At the open side of a strap tensioner, a shaft end with a hardened 14.95 mm bushing turns slowly under a radial load of up to 5.7 kN and needs a hard running surface. The housing is a 20 mm bore, 13 mm long, that can be squeezed shut; its outer face lies 13.5 mm from the side of a feed wheel, whose bore there has a 17 mm mouth round a hexagon of 16.8 mm across its corners. The same part must keep wheel and shaft from drifting outward, with end play set at assembly after the shaft has gone in through the housing; 4,000 a year, in dust and a little oil.

A plain sleeve can carry the load and set the end play. It goes in after the shaft, is pushed up until the wheel just runs free, and is then clamped.

At 13.2 mm it is slightly longer than its housing, so it reaches past the inner face to the wheel. Its end ring, from 15 to 19.4 mm inside the chamfer, overlaps both the hexagon's corners and the wheel's face outside the 17 mm mouth, and holds both in.

The outside is 19.98 mm, which slides in the open housing and needs little squeeze. With a 15 mm bore the wall is 2.5 mm. Pressure on the bushing is 5,700 / (15 x 12.8) = 30 MPa, modest for slow, oiled steel.

I turn it from 16MnCr5, case-harden it 0.4 mm deep against wear and grind both diameters. Small 0.3 mm chamfers lead it in.

The model, in CadQuery:

```python
"""Bearing."""

import cadquery as cq

BOSS_Y = -28
WHEEL_Y = (-14.5, -2)
BEARING_D, BEARING_PLAY, BEARING_LEAD = 20, 0.02, 0.3
BUSHING_D = 15

BEARING_L = WHEEL_Y[0] - 0.3 - BOSS_Y

sleeve = (
    cq.Workplane("XY")
    .circle((BEARING_D - BEARING_PLAY) / 2)
    .extrude(BEARING_L)
    .faces("<Z or >Z")
    .edges()
    .chamfer(BEARING_LEAD)
    .faces(">Z")
    .workplane()
    .hole(BUSHING_D)
)

result = sleeve
```
